- Purpose: the inner end of a drone's removable arm. It plugs into the hub by hand and carries the electrical plug.
- Datum: the socket's mouth, z outward.
- Socket: bore 32 H7, 50.5 mm deep. A 3 mm key pin stands 1.75 mm into the bore at z = -36.
- The key lies on the left for three arms and on the right for the others; the arm's top stays up on all six.
- A collar with an M42 × 1.5 thread, 40.4 mm inside, passes over this part and pulls it home. The collar's lip has a 38.3 mm bore.
- Arm tube: 36.4 mm inside, beginning at z = 2.5. A 3.2 mm blind rivet enters from the arm's top at z = 37, through a 3.3 mm hole in the tube.
- Plug: 29 mm across, seated against z = -28 from the inner end, with a 3 mm rib toward the key. Three leads of up to 3 mm continue outward.
- Seal: O-ring 29 × 1.5.
- Worst bending at the mouth: 47 N × 564 mm = 26.5 N m, plus an estimated 6.2 N m of propeller tilt.
- Rain, grit, frequent plugging; 720 a year.

Everything but the key slot and two small holes is round, so I turn it from 7075-T6. The nose is 31.95 mm across and 50 mm long. It runs into a 40.1 mm flange, small enough to pass the collar's thread and wide enough for its lip to catch.

The weakest ring is under the seal groove, 29.6 mm outside and 27.5 inside. Its section modulus is 649 mm³, so 26.8 + 6.2 = 33 N m gives 51 MPa, far below yield. The tail, 36.2 mm across and 41.5 long, leaves 0.1 mm for glue in the tube. It is bored to a 1 mm wall to save mass.

The slot is 3.1 mm wide with a V-shaped mouth, so the key finds it by feel. It runs on almost to the plug's seat and takes the plug's rib too. Rivet holes on both sides of the tail let one part serve either key position.

CAD program (build123d, mm):

```python
"""Arm spigot."""

from build123d import *

RIVET_HOLE = 3.3
EDGE = 0.5  # lead-in chamfers
ARM_D = 38
ARM_WALL = 0.8
SPIGOT_D, SPIGOT_PLAY, SPIGOT_L, SPIGOT_BORE = 32, 0.05, 50, 27.5  # 32 H7/f7
ROOT_RIVET_Z = 37
FLANGE_D, FLANGE_T = 40.1, 2.5
BOND_D, BOND_END, BOND_BORE = ARM_D - 2 * ARM_WALL - 0.2, 44, 34.2
SEAL_Z = -6
SEAL_GROOVE_D = 29.6
SEAL_GROOVE_W = 2
KEY_SLOT = 3.1
KEY_LEAD_IN = 2
PLUG_D = 29
PLUG_SEAT = -28


def half_section(points):
    """The face inside (radius, z) points, to revolve about z."""
    return Face(Wire.make_polygon([(r, 0, z) for r, z in points]))


def groove_section(diameter, z0, z1):
    return half_section([(diameter / 2, z0), (diameter, z0), (diameter, z1), (diameter / 2, z1)])


SPIGOT_R = (SPIGOT_D - SPIGOT_PLAY) / 2
SPIGOT_NOSE = [(SPIGOT_R - EDGE, -SPIGOT_L), (SPIGOT_R, 1.2 - SPIGOT_L), (SPIGOT_R, 0), (FLANGE_D / 2, 0), (FLANGE_D / 2, FLANGE_T)]
SPIGOT_TAIL = [(BOND_D / 2, FLANGE_T), (BOND_D / 2, BOND_END - EDGE), (BOND_D / 2 - EDGE, BOND_END)]
SPIGOT_NOSE_BORE = [(PLUG_D / 2 + 0.3, -SPIGOT_L), (PLUG_D / 2, 0.3 - SPIGOT_L), (PLUG_D / 2, PLUG_SEAT), (SPIGOT_BORE / 2, PLUG_SEAT), (SPIGOT_BORE / 2, FLANGE_T + 1)]
SPIGOT_TAIL_BORE = [(BOND_BORE / 2, FLANGE_T + 1), (BOND_BORE / 2, BOND_END)]
SEAL_GROOVE = (SEAL_GROOVE_D, SEAL_Z - SEAL_GROOVE_W / 2, SEAL_Z + SEAL_GROOVE_W / 2)
KEY_SLOT_END = PLUG_SEAT - KEY_SLOT / 2 - EDGE  # beyond the key, the plug's rib lies in the slot

with BuildPart() as spigot:
    revolve(half_section(SPIGOT_NOSE + SPIGOT_TAIL + (SPIGOT_NOSE_BORE + SPIGOT_TAIL_BORE)[::-1]), Axis.Z)
    revolve(groove_section(*SEAL_GROOVE), Axis.Z, mode=Mode.SUBTRACT)
    with BuildSketch(Plane.YZ), Locations((0, -SPIGOT_L)):
        SlotCenterToCenter(2 * (KEY_SLOT_END + SPIGOT_L), KEY_SLOT, rotation=90)
        RegularPolygon(KEY_SLOT / 2 + KEY_LEAD_IN, 4)
    extrude(amount=SPIGOT_D, mode=Mode.SUBTRACT)
    with Locations(Plane.XZ), Locations((0, ROOT_RIVET_Z)):
        Hole(RIVET_HOLE / 2)

result = spigot.part
```
